- Job: form the sealing seat round a control cabinet's door opening, and give the lock something to pull against.
- Datum: middle of the opening, on the front frame's outer face. The frame is 3 mm thick and its opening is 466 × 508 mm.
- Door: 460 × 502 mm, its folded edge ending 20 mm behind the datum face.
- Gasket: glued foam strip 12 mm wide, 20 mm high when free and 15 mm when the door is shut.
- Lock: its flat tongue turns in 37 mm behind the datum face and reaches 240 mm to the left.
- Hinge lugs on the frame, right-hand side: 212 to 236 mm from the middle, 3 to 19 mm deep, from 251.5 to 263.5 mm above and below it.
- Environment: coolant mist; IP54 wanted. Water that enters the door gap must run out again.
- 120 a year.

The seat must lie 35 mm behind the frame's face: 20 mm of door and 15 mm of squeezed foam. A 2 mm sheet there puts its back at 37 mm, just before the lock's tongue.

I make it as one shallow pan in S235, laser cut, with four flanges folded 34 mm forward to meet the frame's inner face. The window is 440 × 482 mm. Between window and flanges that leaves 16 mm at the sides and 13 mm at top and bottom. The 12 mm strip fits, though at top and bottom its outer 1 mm runs on to the bend's inside radius. The tongue overlaps it by 18 mm.

The lower flange's inner face is level with the edge of the frame's opening, so no lip holds water back. The sides stand 3 mm further out than the opening, which makes room for the hinge lugs. Notches in the upper and lower flanges clear these lugs by 0.5 mm.

Flanges no longer than their bends would end 4.2 mm apart at each corner, outside the gasket, and coolant would run through there into the cabinet. So each flange runs on by 2.8 mm at both ends, forward of its bend and on the right only behind the lugs' notches. That leaves 0.3 mm between the inner edges, and a hole about 3 mm wide between the bends at each corner. Both are welded shut before the pan goes on the frame.

Coolant would also run through the 0.5 mm round the lugs. On the frame these gaps are welded tight, and so is the whole joint of pan and lugs with the frame. All these welds are laid from outside the pan, so that no bead holds water back.

The part in OpenSCAD (millimetres):

```openscad
// Door keeper.

$fn = 96;

SHEET = 2;
THICK = 3;
DOOR_W = 460;
DOOR_H = 502;
DOOR_D = 20;
DOOR_GAP = 3;
PIVOT_X = 220;
PIVOT_Y = 11;
DOOR_SEAL = [12, 20, 15];
KEEPER_W = DOOR_W + 16;
KEEPER_Y = DOOR_D + DOOR_SEAL[2] + SHEET;
KEEPER_LAP = 10;

top = DOOR_H / 2 + DOOR_GAP + SHEET;
lug = PIVOT_Y - THICK;
eps = 0.01;

function pair(half, about = 0) = [about - half, about + half];

// A quarter turn about the bend's centre, from the web to the flange.
function bend(r, t) = [
    for (i = [0 : $fn / 4])
        let (a = -90 + i * 360 / $fn)
        [r * cos(a), 2 * t + r * sin(a)]
];

function reversed(points) = [for (i = [len(points) - 1 : -1 : 0]) points[i]];

module block(xs, ys, zs) {
    translate([min(xs), min(ys), min(zs)])
        cube([abs(xs[1] - xs[0]), abs(ys[1] - ys[0]), abs(zs[1] - zs[0])]);
}

// A folded edge along y, its bend starting at x = 0; the inside radius is one thickness.
module flange(length, height, t) {
    rotate([90, 0, 0])
        linear_extrude(length, center = true)
            polygon(concat(
                [[-0.2, 0]],
                bend(2 * t, t),
                [[2 * t, height], [t, height]],
                reversed(bend(t, t)),
                [[-0.2, t]]
            ));
}

// A rectangular sheet with all four edges folded up to the same height.
module pan(width, depth, t, height) {
    web = [width - 4 * t, depth - 4 * t];
    translate([-web[0] / 2, -web[1] / 2, 0])
        cube([web[0], web[1], t]);
    for (a = [0, 180]) {
        rotate(a)
            translate([web[0] / 2, 0, 0])
                flange(web[1] - t, height, t);
        rotate(a + 90)
            translate([web[1] / 2, 0, 0])
                flange(web[0] - t, height, t);
    }
}

module keeper() {
    difference() {
        translate([0, KEEPER_Y, 0])
            rotate([90, 0, 0])
                pan(KEEPER_W, 2 * top, SHEET, KEEPER_Y - THICK);
        block(pair(DOOR_W / 2 - KEEPER_LAP), [THICK, KEEPER_Y + eps], pair(DOOR_H / 2 - KEEPER_LAP));
        // for the pivot lugs
        block([PIVOT_X - lug - 0.5, KEEPER_W / 2 - 2 * SHEET],
              [THICK - eps, PIVOT_Y + lug + 0.5],
              pair(top + eps));
    }
    // the flanges run on past their bends' ends, on the right behind the lugs; the corners are welded tight
    for (side = [-1, 1], end = [-1, 1]) {
        front = side < 0 ? THICK : PIVOT_Y + lug + 0.5;
        x = side * KEEPER_W / 2;
        ys = [front, KEEPER_Y - 2 * SHEET];
        z = end * top;
        block([x - side * 3 * SHEET, x - side * (SHEET + 0.2)], ys, [z, z - end * SHEET]);
        block([x, x - side * SHEET], ys, [z - end * 3 * SHEET, z - end * (SHEET + 0.2)]);
    }
}

keeper();
```
